A welding robot of 193 kg needs an extra hook point at the rear end of its lifting bar, to steady it on the crane with up to half its weight, 950 N straight up. The bar's flat top has two M6 threads 26 mm apart across it; measured from the line through them, the bar ends 28 mm to the rear and an eye bolt's collar begins 26.5 mm to the front. The hook or shackle needs a hole of at least 20 mm whose centre is 30 mm or more above the bar, and 300 lugs a year will live outdoors on lorries as well as in the shop.

An angle with one bend does this: a foot for the two screws and an upright leg for the hook. It is laser-cut from 5 mm mild steel, stamped with its load limit, bent to an inner radius of 5 mm, and powder coated.

The leg stands at the rear, 26 mm behind the screws, so the hook stays clear of the eye bolt. The foot is 40 mm long and ends 14 mm ahead of the screws. The 22 mm hole sits 33 mm up, with 14 mm of steel on each side and 8 mm above it.

The foot is the weak place, because the pull is 23.5 mm from the screws. Across the two 6.6 mm holes, 950 × 23.5 = 22,300 N mm acts on 36.8 × 5² / 6 = 153 mm³, or 146 MPa. The steel yields at 235 MPa, so the lug is for half the robot's weight and no more. The whole robot would bring the foot to about 290 MPa and bend it, and a plain lug wouldn't tell the person at the crane. The leg's rear face therefore bears "MAX 97 kg" below the hole, in letters 5 mm high, stamped 0.5 mm deep before bending so that they still show through the powder.

CAD program (FreeCAD, mm):

```python
"""Lifting lug. The foot lies on z = 0 and runs forward along x; the leg's rear face is x = 0, and the line through the two screws is x = 26."""

import math
import FreeCAD as App
import Part
from FreeCAD import Vector

CLEAR = {3: 3.4, 4: 4.5, 5: 5.5, 6: 6.6, 8: 9, 10: 11}

# outside sizes; holes are (distance from the heel, y, diameter)
width, foot, leg, t, corner = 50, 40, 52, 5, 5
foot_holes = [(26, -13, CLEAR[6]), (26, 13, CLEAR[6])]
leg_holes = [(33, 0, 22)]
LOAD_MARK, LOAD_MARK_AT, LOAD_MARK_SIZE, LOAD_MARK_DEEP = "MAX 97 kg", 16, 7, 0.5  # half the robot; midway between bend and hole; this type size makes capitals 5 high

# DejaVu Sans, in font units: advance and contours of each character.
# A contour's corners are points; its curves are lists of points on and off the curve by turns.
EM, ASCENT, LINE_HEIGHT = 2048, 1901, 2384
GLYPHS = {
    " ": (651, []),
    "M": (1767, [
        [(201, 1493), (502, 1493), (883, 477), (1266, 1493), (1567, 1493), (1567, 0), (1370, 0),
         (1370, 1311), (985, 287), (782, 287), (397, 1311), (397, 0), (201, 0)],
    ]),
    "A": (1401, [
        [(586, 1493), (815, 1493), (1384, 0), (1174, 0), (1038, 383), (365, 383), (229, 0), (16, 0)],
        [(700, 1294), (426, 551), (975, 551)],
    ]),
    "X": (1403, [
        [(129, 1493), (346, 1493), (717, 938), (1090, 1493), (1307, 1493), (827, 776),
         (1339, 0), (1122, 0), (702, 635), (279, 0), (61, 0), (594, 797)],
    ]),
    "9": (1303, [
        [[(225, 215), (301, 179), (379, 160), (457, 141), (532, 141), (732, 141), (837.5, 275.5),
          (943, 410), (958, 684)],
         [(958, 684), (900, 598), (811, 552), (722, 506), (614, 506), (390, 506), (259.5, 641.5),
          (129, 777), (129, 1012), (129, 1242), (265, 1381), (401, 1520), (627, 1520),
          (886, 1520), (1022.5, 1321.5), (1159, 1123), (1159, 745), (1159, 392), (991.5, 181.5),
          (824, -29), (541, -29), (465, -29), (387, -14), (309, 1), (225, 31)]],
        [[(627, 664), (763, 664), (842.5, 757), (922, 850), (922, 1012), (922, 1173), (842.5, 1266.5),
          (763, 1360), (627, 1360), (491, 1360), (411.5, 1266.5), (332, 1173), (332, 1012),
          (332, 850), (411.5, 757), (491, 664), (627, 664)]],
    ]),
    "7": (1303, [
        [(168, 1493), (1128, 1493), (1128, 1407), (586, 0), (375, 0), (885, 1323), (168, 1323)],
    ]),
    "k": (1186, [
        [(186, 1556), (371, 1556), (371, 637), (920, 1120), (1155, 1120), (561, 596),
         (1180, 0), (940, 0), (371, 547), (371, 0), (186, 0)],
    ]),
    "g": (1300, [
        [[(1114, 139), (1114, -147), (987, -286.5), (860, -426), (598, -426), (501, -426),
          (415, -411.5), (329, -397), (248, -367)],
         [(248, -188), (329, -232), (408, -253), (487, -274), (569, -274), (750, -274),
          (840, -179.5), (930, -85), (930, 106)],
         [(930, 197), (873, 98), (784, 49), (695, 0), (571, 0), (365, 0), (239, 157),
          (113, 314), (113, 573), (113, 833), (239, 990), (365, 1147), (571, 1147),
          (695, 1147), (784, 1098), (873, 1049), (930, 950)],
         (930, 1120), (1114, 1120)],
        [[(930, 573), (930, 773), (847.5, 883), (765, 993), (616, 993), (468, 993), (385.5, 883),
          (303, 773), (303, 573), (303, 374), (385.5, 264), (468, 154), (616, 154),
          (765, 154), (847.5, 264), (930, 374), (930, 573)]],
    ]),
}


def smooth(points):
    """A quadratic spline; the knots are spaced so that it passes through the points on the curve."""
    knots = [0.0, 1.0]
    for before, joint, after in zip(points[1::2], points[2::2], points[3::2]):
        ratio = (after - joint).Length / (joint - before).Length
        knots.append(knots[-1] + (knots[-1] - knots[-2]) * ratio)
    poles = [points[0]] + points[1::2] + [points[-1]]
    mults = [3] + [1] * (len(knots) - 2) + [3]
    curve = Part.BSplineCurve()
    curve.buildFromPolesMultsKnots(poles, mults, knots, False, 2)
    return curve.toShape()


def outline(contour, place):
    """The closed wire of a contour, with straight lines between its corners and curves."""
    runs = [[place(p) for p in (item if isinstance(item, list) else [item])] for item in contour]
    edges = []
    for i, run in enumerate(runs):
        if len(run) > 1:
            edges.append(smooth(run))
        following = runs[(i + 1) % len(runs)][0]
        if (following - run[-1]).Length > 1e-6:
            edges.append(Part.LineSegment(run[-1], following).toShape())
    return Part.Wire(edges)


def stamp(text):
    """The solids of the text, centred on y = 0 and sunk into the leg's rear face."""
    scale = LOAD_MARK_SIZE / EM
    pen = -sum(GLYPHS[c][0] for c in text) / 2
    baseline = LINE_HEIGHT / 2 - ASCENT
    solids = []
    for c in text:
        advance, contours = GLYPHS[c]

        def place(p):
            return Vector(0, -(pen + p[0]) * scale, LOAD_MARK_AT + (baseline + p[1]) * scale)

        if contours:
            wires = [outline(contour, place) for contour in contours]
            face = Part.makeFace(wires, "Part::FaceMakerBullseye")
            solids += face.extrude(Vector(LOAD_MARK_DEEP, 0, 0)).Solids
        pen += advance
    return solids


def at(x, z):
    return Vector(x, -width / 2, z)


# side profile, with both bend radii about the same centre
bend = 2 * t
outer_mid = bend - bend * math.sqrt(0.5)
inner_mid = bend - t * math.sqrt(0.5)
side = Part.Wire([
    Part.LineSegment(at(bend, 0), at(foot, 0)).toShape(),
    Part.LineSegment(at(foot, 0), at(foot, t)).toShape(),
    Part.LineSegment(at(foot, t), at(bend, t)).toShape(),
    Part.Arc(at(bend, t), at(inner_mid, inner_mid), at(t, bend)).toShape(),
    Part.LineSegment(at(t, bend), at(t, leg)).toShape(),
    Part.LineSegment(at(t, leg), at(0, leg)).toShape(),
    Part.LineSegment(at(0, leg), at(0, bend)).toShape(),
    Part.Arc(at(0, bend), at(outer_mid, outer_mid), at(bend, 0)).toShape(),
])
bracket = Part.Face(side).extrude(Vector(0, width, 0))

# the corners of the foot and the leg are the only edges as long as the plate is thick
bracket = bracket.makeFillet(corner, [e for e in bracket.Edges if abs(e.Length - t) < 1e-6])

holes = [Part.makeCylinder(d / 2, t, Vector(x, y, 0)) for x, y, d in foot_holes]
holes += [Part.makeCylinder(d / 2, t, Vector(0, y, z), Vector(1, 0, 0)) for z, y, d in leg_holes]
for hole in holes:
    bracket = bracket.cut(hole)

# upright as seen from the rear; stamped before bending
for letter in stamp(LOAD_MARK):
    bracket = bracket.cut(letter)

result = bracket
Part.show(result)
```
